- Carries a camera head above a floor robot. Heights are from the mast's lower end.
- It stands in a square socket, 26 mm inside and 221 mm deep, and is clamped there by two hand screws: an M8 in front at 101 mm and an M5 on one side at 211 mm.
- The head's fork grips it between leaves 25 mm apart. Two M5 bolts cross mast and fork at 633 and 653 mm. The head tilts about the upper one.
- A plug closes the top end and fills the bore behind the bolts.
- A camera cable is tied along the outside.
- Knock: 100 N at 731 mm, from any side.
- Indoors, wiped with disinfectant. 20 a year.

Socket and fork both call for 25 mm square outside, so only wall and material are open. A knock from behind is the worst: the mast has 1 mm of play at the front of the socket's rim, so it bends over the M8 screw, 630 mm below the knock: 63 N m. A 1.6 mm wall gives a section modulus of about 1,020 mm³ and a stress near 62 MPa, well inside mild steel's yield. The top moves about 3.6 mm, which a camera can bear. Aluminium of the same section would move three times as far.

The tube is sawn to 663 mm, so it ends 10 mm above the upper bolt and leaves over 7 mm of metal beyond that hole. Two 5.2 mm holes go through both side walls, close on the M5 bolts so the head does not rattle. Powder coating protects the outside.

The part in CadQuery (millimetres):

```python
"""Mast."""

import cadquery as cq

THIN = 1.21
PLATE = 4.76
SLAB = 7.94
TUBE = 25
TUBE_WALL = 1.6
HOOP_TOP = 425
SUPPORT_Z = HOOP_TOP + SLAB
MAST_TOP = 1104
DRIP_Z = SUPPORT_Z + THIN
MAST_Z, INSERT_LIP = DRIP_Z + PLATE, 2
MAST_L = MAST_TOP - INSERT_LIP - MAST_Z
PIVOT_Z = 1092
LOCK_R = 20
TILT_HOLE = 5.2


def square_tube(size, wall, length):
    bore = size - 2 * wall
    outer = cq.Workplane("XY").rect(size, size).extrude(length).edges("|Z").fillet(2 * wall)
    inner = cq.Workplane("XY").rect(bore, bore).extrude(length).edges("|Z").fillet(wall)
    return outer.cut(inner)


TILT_BOLTS_Z = (PIVOT_Z, PIVOT_Z - LOCK_R)

tilt_holes = (
    cq.Workplane("YZ")
    .pushPoints([(0, z - MAST_Z) for z in TILT_BOLTS_Z])
    .circle(TILT_HOLE / 2)
    .extrude(TUBE, both=True)
)
mast = square_tube(TUBE, TUBE_WALL, MAST_L).cut(tilt_holes)

result = mast
```
